- One of four seats that carry a return rocket on its lander, house a push-off spring and hold a lock.
- Datum: the top of the seat plate, 68 x 64 mm, on which the cup stands and to which it is welded.
- The rocket's deck rests on the cup's rim, 148 mm up.
- A guide pin of 38.5 mm comes down inside to 66 mm; under it stands a spring of 37 mm outside diameter that pushes with 185 N.
- The lock is a pin puller with an M12 x 1 stud, 7 mm long, square to the axis at 120 mm. Its pin reaches 14.5 mm in from the stud's shoulder and must enter the guide pin.
- Opposite the lock, 24 mm from the axis, a 3 x 16 mm dowel stands 5 mm above the rim of one of the four.
- Rocket weight: about 200 N a seat. Four cups a year.

A length of thick tube already has the shape: a bore for pin and spring, a flat rim for the rocket, and a wall for the lock. It is sawn from 6061-T6 tube of 56 x 40 mm, then drilled and tapped, with nothing to turn.

The 40 mm bore leaves 0.75 mm round the guide pin and 1.5 mm round the spring, so neither binds as the rocket leaves. The 8 mm wall is set by the lock, whose 7 mm stud finds thread over nearly its full length. The lock's pin then ends 13.5 mm from the axis, 5.75 mm inside the guide pin.

The dowel's hole, 3.1 mm wide and 11 mm deep, lies in the middle of the rim with about 2.4 mm of metal on each side. The load is slight: 200 N on 1,200 mm² of rim.

The part in CadQuery (millimetres):

```python
"""Spring cup."""

import cadquery as cq

PORT = 12
JOINT_DOWEL, JOINT_DOWEL_L = 3, 16
ROCKET_DECK_Z = 1518
SEAT_Z = 1360
SEAT_T = 10
CUP_L = ROCKET_DECK_Z - SEAT_Z - SEAT_T
KEY_R = 24
KEY_OUT = 5
CUP_D = 56
CUP_BORE = 40
LOCK_Z = 1490


def tube(diameter, wall, length):
    """Round tube along Z from 0."""
    return (
        cq.Workplane("XY")
        .circle(diameter / 2)
        .circle(diameter / 2 - wall)
        .extrude(length)
    )


port = (
    cq.Workplane("YZ", origin=(0, 0, LOCK_Z - SEAT_Z - SEAT_T))
    .circle(PORT / 2)
    .extrude(CUP_D / 2)
)

cup = (
    tube(CUP_D, (CUP_D - CUP_BORE) / 2, CUP_L)
    .cut(port)
    .faces(">Z")
    .workplane(origin=(-KEY_R, 0, CUP_L))
    .hole(JOINT_DOWEL + 0.1, JOINT_DOWEL_L - KEY_OUT)
)

result = cup
```
